- Sits between the gear and the motor of a robot joint, carries the motor shaft's front bearing and keeps grease out of the motor.
- Datum: rear face of the gear's brim, z = 0, rearward positive. The brim is 70 mm across with a 48 mm bore, 1.6 deep; a 57 × 1 O-ring seals this face. Further forward there is a 35 mm bore.
- Housing: front face at z = 2.5, 54 mm recess 1.7 deep. It is 70 mm across, with cooling grooves 1.5 mm wide and 68.5 mm across every 2.5 mm, the first at its front face; the plate's rim continues this pattern forward.
- Eight M2.5 screws pass at radius 32 from 0 degrees, and a 2 mm dowel at 102 degrees.
- Ball bearing 20 × 27 × 4, front face at z = 0.8, thrust 27 N either way from the gear and a steady 19 N forward from the shaft's preload spring: up to 46 N forward.
- Shaft seal 28 mm across, 4 wide, ahead of the bearing; the gear's cam ends at z = -5.3.
- Motor coils, 36.5 to 48.8 mm across, start at z = 4 and need 1 mm of air. The rotor starts at z = 6.25.
- Quantity: 1,500 a year.

This plate centres the motor shaft on the gear, so the front pilot, seal seat and bearing seat are turned in one chucking. It is 6061, anodised black.

Thrust comes from both sides. The bearing's outer ring therefore stands between a rear shoulder, 0.85 mm thick with a 24.6 mm bore, and a retaining ring in a groove of 28 mm diameter. The seal seat lies in a 32 mm hub that reaches forward to z = -4.8, inside the gear's 35 mm bore and short of the cam.

A 53.99 mm spigot, 1.5 mm long, enters the housing. A trough 1 mm deep in the rear face gives the coils their air and leaves at least 3 mm of web. The O-ring lies in a groove 0.75 mm deep in the front face. A shallow groove also runs round the rim, and leaves 0.9 mm outside the screw holes.

CAD program (CadQuery, mm):

```python
"""Bearing plate."""

import math
import cadquery as cq

BODY_D = 70
EDGE, LEAD_IN, BEVEL = 0.2, 0.3, 0.5
CLIP_PLAY = 0.05
GEAR_PLAY, SPIGOT_PLAY = 0.005, 0.01
CLEARANCE = {2: 2.2, 2.5: 2.7, 3: 3.2}  # ISO 273, fine
DOWEL_CLEARANCE = 2.1
CORD, GLAND_W, GLAND_DEPTH = 1, 1.5, 0.75  # O-rings and their grooves
FACE_RING_D = 57
BOLT_R = 32  # the M2.5 flange screws and the dowel stand on a circle of 64
FLANGE_SCREWS = (BOLT_R, 0, 360, 8)
STACK_DOWEL = (BOLT_R, 102, 360, 1)
SEAL_W = 4
BRIM_BORE = 48
SHAFT_BEARING_D = 27
BEARING_W = 4
SEAT_SHOULDER_D = 24.6
BEARING_CLIP_D = 28
BEARING_CLIP_BORE = 24.8
BEARING_CLIP_T = 0.5
FIN_PITCH = 2.5
GROOVE_W = 1.5
GROOVE_D = 68.5  # leaves a wall of 0.9 outside the flange screws' holes
HUB_D, PLATE_HUB_H, PLATE_PILOT_H, SHAFT_SEAL_D = 32, 4.8, 1, 28
PLATE_T = 4
PLATE_L = 5.7
FRONT_BEARING_Z = 0.8
PLATE_SPIGOT_D = 54
COIL_ROOM, COIL_ROOM_D, COIL_ROOM_BORE = 1, 51, 34  # the motor's end turns stand 1 clear
BEARING_CLIP_Z, PLATE_SHOULDER_Z = FRONT_BEARING_Z - BEARING_CLIP_T, FRONT_BEARING_Z + BEARING_W + CLIP_PLAY
PLATE_OUTSIDE = [
    (HUB_D, -PLATE_HUB_H, BEVEL), (HUB_D, -PLATE_PILOT_H),
    (BRIM_BORE - GEAR_PLAY, -PLATE_PILOT_H, LEAD_IN), (BRIM_BORE - GEAR_PLAY, 0),
    (GROOVE_D, 0), (GROOVE_D, GROOVE_W), (BODY_D, GROOVE_W), (BODY_D, FIN_PITCH),
    (PLATE_SPIGOT_D - SPIGOT_PLAY, FIN_PITCH), (PLATE_SPIGOT_D - SPIGOT_PLAY, PLATE_T, LEAD_IN),
    (HUB_D, PLATE_T), (HUB_D, PLATE_L, EDGE)]
PLATE_INSIDE = [
    (SHAFT_SEAL_D, -PLATE_HUB_H, LEAD_IN), (SHAFT_SEAL_D, SEAL_W - PLATE_HUB_H),
    (SHAFT_BEARING_D + GEAR_PLAY, SEAL_W - PLATE_HUB_H, EDGE), (SHAFT_BEARING_D + GEAR_PLAY, PLATE_SHOULDER_Z),
    (SEAT_SHOULDER_D, PLATE_SHOULDER_Z), (SEAT_SHOULDER_D, PLATE_L, EDGE)]


def chamfered(profile):
    """The corners (diameter, z) of a closed profile, with its chamfers cut."""
    corners = []
    for k, (d, z, *size) in enumerate(profile):
        if not size:
            corners.append((d, z))
            continue
        for other in (profile[k - 1], profile[(k + 1) % len(profile)]):
            share = size[0] / math.hypot((other[0] - d) / 2, other[1] - z)
            corners.append((d + (other[0] - d) * share, z + (other[1] - z) * share))
    return corners


def half_section(outside, inside):
    """The sketch that a turned piece is revolved from."""
    points = [(d / 2, z) for d, z in chamfered(outside + inside[::-1])]
    return cq.Workplane("XZ").polyline(points).close()


def annulus(d, bore, height, z=0):
    return cq.Workplane("XY", origin=(0, 0, z)).circle(d / 2).circle(bore / 2).extrude(height)


gland = FACE_RING_D + CORD
top = cq.Workplane("XY", origin=(0, 0, PLATE_L))
plate = (
    half_section(PLATE_OUTSIDE, PLATE_INSIDE)
    .revolve(360, (0, 0, 0), (0, 1, 0))
    .cut(annulus(gland + GLAND_W, gland - GLAND_W, GLAND_DEPTH))
    .cut(annulus(BEARING_CLIP_D, BEARING_CLIP_BORE, BEARING_CLIP_T + CLIP_PLAY, BEARING_CLIP_Z))
    .cut(annulus(COIL_ROOM_D, COIL_ROOM_BORE, COIL_ROOM, PLATE_T - COIL_ROOM))
    .copyWorkplane(top).polarArray(*FLANGE_SCREWS).hole(CLEARANCE[2.5])
    .copyWorkplane(top).polarArray(*STACK_DOWEL).hole(DOWEL_CLEARANCE)
)

result = plate
```
